- Two of these close the sides of a pocket for glass gel moulds, one on the left and one on the right. They tie the front of the clamp to its back.
- Datum: the wall's foot, where its inner face meets the back wall; y forward, z up, in mm.
- Back wall: acrylic, 150 high, bonded at y 0.
- Front strip: acrylic, 8 thick and 150 high, bonded to the inner face from y 46.5 to 54.5.
- Base: acrylic, bonded at z 0. It extends 12 outward from the inner face.
- A levelling screw's head begins at y 74.
- Load: the strip pulls forward with 350 N, 17 inside the inner face, at z 75.
- Hands brush the top and front edges. Warm water and detergent.
- 600 a year.

The strip's pull is off to one side, so this wall bends as well as stretches. In 8 mm acrylic the arm to mid-thickness is 17 + 4 = 21 mm. Bending gives 350 × 21 / (150 × 8² / 6) = 4.6 MPa, and the direct pull adds 0.3 MPa. That is modest for cast acrylic, and 8 mm stays within the base's 12 mm.

The wall is 150 mm high, like the parts it joins, and 55 mm deep. The strip's seam ends at 54.5 mm; the last 0.5 mm is the broken front edge, so the seam gets its full width.

Only the top and front edges are broken, on both faces. The foot and the rear edge stay square for solvent cement. With both faces alike, the same piece serves left or right.

It is routed from sheet. A mould would not pay at this number, and a laser-cut edge may craze when cemented.

CAD program (OpenSCAD, mm):

```openscad
// Side wall, drawn lying flat: x is forward, y is up and z runs through the thickness.
// The origin is the middle of one face, not the brief's datum at the foot.

$fn = 96;

EDGE = 0.5;  // broken edges
WALL_H = 150;
SIDE_W = 55;
SIDE_T = 8;

// The top edge (+y) and the free upright edge (+x) are broken on both faces; the seams stay square.
module wall() {
    translate([-SIDE_W / 2, -WALL_H / 2, 0])
        hull() {
            cube([SIDE_W - EDGE, WALL_H - EDGE, SIDE_T]);
            translate([0, 0, EDGE])
                cube([SIDE_W, WALL_H, SIDE_T - 2 * EDGE]);
        }
}

wall();
```
